At the back of a welding robot's elbow a belt turns a hollow drive shaft; this part closes the casting and holds the shaft's tail bearing and the motor, 300 a year. From the shaft's axis, Y left and Z up, it takes a 55 x 72 x 9 mm ball bearing at (0, 0) and a motor at (−104, −30), with a 50 mm spigot and four M5 threads on a 70 mm circle at 45°, which must shift 3 mm along the belt. It meets the casting at M5 threads at (19, −70), (72.5, 0), (0, 72.5), (−144, 10), (−146, −65) and 6 mm pins at (68, 25), (−100, 25), and a belt cover behind it at M4 screws at (44, ±44), (−75, 34), (−52, −64). The cover's outline runs in straight lines and arcs round circles of 79 mm radius at (0, 0) and 16 mm at (−140, 6) and (−140, −60). Peak belt pull is 200 N.

Bearing and motor sit in one plate, so the belt's pull closes inside it over the 108 mm between them. The casting's joint is left with little more than the drive torque: 200 N on the shaft pulley's 38 mm radius, 7.6 N m at peak. I mill it from 12 mm 6061-T6, bearing seat first.

The seat is 9 mm deep and leaves a 3 mm shoulder round a 67 mm bore, which stops the outer ring only.

For tension, the four motor screws pass through slots 3 mm longer than they are wide, lying along the belt. The spigot's hole is 54 mm, 2 mm clear all round, so it does not stop that travel. The slots have recesses 6 mm deep for the 5 mm screw heads, which stay below the face where the belt runs.

The screws into the casting are sunk by the same 6 mm, so the belt cover lies flat over them. Two pins fix the plate's position, and with it the drive shaft's line.

CAD program (CadQuery, mm):

```python
"""Bulkhead.

The shaft's axis runs along X at Y 0, Z 200. The face on the casting is at X -45, the belt's side at X -57.
"""

import math
import cadquery as cq

ELBOW_RISE = 200  # height of the shaft's axis above this program's origin
CLEARANCE = {5: 5.5}
COUNTERBORE = {5: 10}
BEARINGS = {"6811": (55, 72, 9)}
LEAD_IN = 0.5
FIT = 0.04
PRESS = 0.02  # comes off the seat of a bearing's outer ring


def polar(r, angle, u=0, v=0):
    return u + r * math.cos(math.radians(angle)), v + r * math.sin(math.radians(angle))


def spaced(count, first=0):
    return [first + 360 * k / count for k in range(count)]


def band(plane, circles):
    """The outline of a band laid anticlockwise round circles (u, v, r)."""
    runs = []
    for (ua, va, ra), (ub, vb, rb) in zip(circles, circles[1:] + circles[:1]):
        turn = math.degrees(math.atan2(vb - va, ub - ua) - math.acos((ra - rb) / math.hypot(ub - ua, vb - va)))
        runs.append((polar(ra, turn, ua, va), polar(rb, turn, ub, vb)))
    outline = plane.moveTo(*runs[0][0])
    for (_, q), (s, _) in zip(runs, runs[1:] + runs[:1]):
        outline = outline.lineTo(*q).tangentArcPoint(s, relative=False)
    return outline.close()


J4_SERVO = {"spigot": 50, "pcd": 70}
BARREL_X = (-45, 158)
J4_MOTOR_YZ = (-104, ELBOW_RISE - 30)
BULKHEAD_T = 12
ELBOW_REAR = [(0, ELBOW_RISE, 79), (-140, ELBOW_RISE + 6, 16), (-140, ELBOW_RISE - 60, 16)]
BULKHEAD_X = BARREL_X[0] - BULKHEAD_T
GRIP = 6  # what the heads of the M5 screws clamp
J4_MOTOR_BOLTS = [polar(J4_SERVO["pcd"] / 2, a, *J4_MOTOR_YZ) for a in spaced(4, 45)]
REAR_HOLES = [*(polar(72.5, a, 0, ELBOW_RISE) for a in (-75, 0, 90)), (-144, ELBOW_RISE + 10), (-146, ELBOW_RISE - 65)]
REAR_COVER_BOLTS = [polar(62, 45, 0, ELBOW_RISE), polar(62, -45, 0, ELBOW_RISE), (-75, ELBOW_RISE + 34), (-52, ELBOW_RISE - 64)]
BULKHEAD_DOWELS = [polar(72.5, 20, 0, ELBOW_RISE), (-100, ELBOW_RISE + 25)]
BELT_WAY = math.degrees(math.atan2(J4_MOTOR_YZ[1] - ELBOW_RISE, J4_MOTOR_YZ[0]))
TENSION = 3

belt_side = cq.Workplane("YZ", origin=(BULKHEAD_X, 0, 0))
casting_side = cq.Workplane("YZ", origin=(BARREL_X[0], 0, 0))

part = band(belt_side, ELBOW_REAR).extrude(BULKHEAD_T)

# the bearing's seat, with its lead-in
part = (
    part.copyWorkplane(casting_side)
    .pushPoints([(0, ELBOW_RISE)])
    .circle((BEARINGS["6811"][1] - PRESS) / 2)
    .cutBlind(-BEARINGS["6811"][2])
    .faces(">X")
    .edges("%CIRCLE")
    .edges(cq.selectors.RadiusNthSelector(1))
    .chamfer(LEAD_IN)
)

# from the belt's side
part = (
    part.copyWorkplane(belt_side)
    .pushPoints([(0, ELBOW_RISE)])
    .circle(67 / 2)
    .cutBlind(BULKHEAD_T - BEARINGS["6811"][2])
    .pushPoints([J4_MOTOR_YZ])
    .circle((J4_SERVO["spigot"] + 4) / 2)
    .cutBlind(BULKHEAD_T)
    # the motor slides to tension its belt
    .pushPoints(J4_MOTOR_BOLTS)
    .slot2D(TENSION + 10, 10, BELT_WAY)
    .cutBlind(BULKHEAD_T - GRIP)
    .pushPoints(J4_MOTOR_BOLTS)
    .slot2D(TENSION + CLEARANCE[5], CLEARANCE[5], BELT_WAY)
    .cutBlind(BULKHEAD_T)
    # sunk screws into the casting
    .pushPoints(REAR_HOLES)
    .circle(COUNTERBORE[5] / 2)
    .cutBlind(BULKHEAD_T - GRIP)
    .pushPoints(REAR_HOLES)
    .circle(CLEARANCE[5] / 2)
    .cutBlind(BULKHEAD_T)
    # M4 threads for the rear cover
    .pushPoints(REAR_COVER_BOLTS)
    .circle(4 / 2)
    .cutBlind(BULKHEAD_T)
)

# dowel holes: half of a 6 x 16 pin, and 1 mm to spare
part = (
    part.copyWorkplane(casting_side)
    .pushPoints(BULKHEAD_DOWELS)
    .circle((6 + FIT) / 2)
    .cutBlind(-(16 / 2 + 1))
)

result = part
```
